We need 9,000 propellers a year that turn clockwise, seen from above, on a multirotor aircraft. Each must lift about 8.2 N at 8,000 rpm from 0.12 N m, and survive 8,700 rpm.

It stands on a flat shoulder 14 mm across, which is the datum. A driving seat rises 6 mm from the shoulder, 7.9 mm in diameter and 6.9 mm over two flats; above it a 6 mm stud carries a 14 mm washer, pressed down with 600 N. Rotors of the same size turn in the same plane 275 mm away on either side, and the tips must stay at least 15 mm apart. Users swap propellers themselves, so the way of turning has to show on the piece. It flies outdoors and hits grass now and then.

Glass-filled nylon, injection moulded, gives tough blades at this volume. At 254 mm across, the tips stay 21 mm apart. The blade is widest, 28 mm, at 44 mm radius; from there to the tip its angle falls from 22.5 to 8 degrees, which keeps the pitch near 114 mm.

At 8,700 rpm a blade of about 5.3 g, centred 55 mm out, pulls with some 240 N, so the section thickens from 1.1 mm at the tip to about 4 mm at the root. The blades also rise 2.5 mm toward their tips, so that this pull offsets part of the bending from lift. Beyond the thicker root, the trailing edge is 0.8 mm thick, so that it fills, and tapers to 0.4 mm at the very end.

The hub is 7 mm high, 1 mm above the seat, so the washer clamps the hub and not the metal. Its bore is 8 mm with 7 mm flats. The gate's stub is sunk 0.3 mm under the seating face. A raised arrow on each blade shows the way of turning.

The model, in build123d:

```python
"""Propeller CW."""

import math
from build123d import *

SEAT_D = 8
SEAT_FLATS = 7
EDGE = 0.3
PROP_HUB_D = 15
PROP_HUB_H = 7
ROOT_TAPER = 2.5
CAMBER = 0.04
CONING = 0.02
TAIL_T, TAIL_L, TAIL_TAPER = 0.8, 0.8, 0.4  # the blade is no thinner than the mould fills until its trailing edge tapers
GATE_Y, GATE_SINK_D = (PROP_HUB_D + SEAT_FLATS) / 4, 3  # the sprue's stub is sunk under the seating face
ARROW_H, PROP_ARROW, PROP_ARROW_R = 0.3, (6, 4), 13  # raised on the blade's root, it points the way of turning
BLADE = [(5, 10, 8, 4), (13, 12, 17, 3.8), (22, 18, 25, 3), (32, 25, 26, 2.5), (44, 28, 22.5, 2.3), (58, 26.5, 17.5, 2.1), (74, 23, 14, 1.8),
         (90, 19, 11.5, 1.6), (104, 15.5, 10, 1.4), (115, 12.5, 9, 1.3), (122, 9.5, 8.5, 1.2), (127, 5, 8, 1.1)]  # radius, chord, angle (114 mm pitch from the widest chord out), thickness
UP = (Align.CENTER, Align.CENTER, Align.MIN)
SIDES = (1, -1)


def polar(r, angle, across=0):
    a = math.radians(angle)
    return r * math.cos(a) - across * math.sin(a), r * math.sin(a) + across * math.cos(a)


def figure(points, plane=Plane.XZ, corner=0):
    """A closed outline on a plane; on XZ it is the half section (radius, z) of a round piece."""
    area = sum(a[0] * b[1] - a[1] * b[0] for a, b in zip(points, [*points[1:], points[0]]))
    with BuildSketch(plane) as sketch:
        Polygon(*(points if area > 0 else points[::-1]), align=None)
        if corner:
            fillet(sketch.vertices(), corner)
    return sketch.sketch


def arrow(size, x, y, ahead):
    """A triangle about (x, y) that points along y, the way of ahead."""
    tip = ahead * size[0] / 2
    return figure([(x, y + tip), (x - size[1] / 2, y - tip), (x + size[1] / 2, y - tip)], Plane.XY, 0.4)


def blade_section(hand, radius, chord, angle, thick):
    """A cambered aerofoil with a round nose; its trailing edge thickens into the hub. Hand 1 turns anticlockwise seen from above."""
    (run, rise), tail = polar(chord, angle), max(TAIL_T, thick - ROOT_TAPER)

    def place(u, half):
        return Vector(hand * run * (0.45 - u), PROP_HUB_H / 2 + CONING * radius + rise * (2 / 3 - u) + 4 * CAMBER * chord * u * (1 - u) + half)

    round_the_nose = [k / 6 - 1 for k in range(13)]
    skin = [place((1 - TAIL_L / chord) * t * t, t * (tail / 2 + (1.3 * thick - 0.75 * tail) * (1 - t * t))) for t in round_the_nose]
    with BuildSketch(Plane.YZ.offset(radius)) as section:
        with BuildLine():
            add(Edge.make_spline(skin, parameters=round_the_nose))
            Polyline(skin[-1], *[place(1, s * (tail - TAIL_TAPER) / 2) for s in SIDES], skin[0])
        make_face()
    return section.sketch


def propeller_blade(hand):
    with BuildPart() as blade:
        loft([blade_section(hand, *row) for row in BLADE])
    return blade.part


def moulded_propeller(hand):
    with BuildPart() as marked_blade:
        extrude(arrow(PROP_ARROW, PROP_ARROW_R, 0, hand), 2 * PROP_HUB_H)
        with Locations((0, 0, ARROW_H)):
            add(propeller_blade(hand), mode=Mode.INTERSECT)
        add(propeller_blade(hand))
    with BuildPart() as prop:
        Cone(PROP_HUB_D / 2, PROP_HUB_D / 2 - 0.1, PROP_HUB_H, align=UP)
        with PolarLocations(0, 2):
            add(marked_blade.part)
        with BuildSketch():
            Circle(SEAT_D / 2)
            Rectangle(PROP_HUB_D, SEAT_FLATS, mode=Mode.INTERSECT)
        extrude(amount=PROP_HUB_H, mode=Mode.SUBTRACT)
    return prop.part


hand = -1

with BuildPart() as prop:
    add(moulded_propeller(hand))
    with Locations((0, GATE_Y)):
        Cylinder(GATE_SINK_D / 2, EDGE, align=UP, mode=Mode.SUBTRACT)

result = prop.part
```
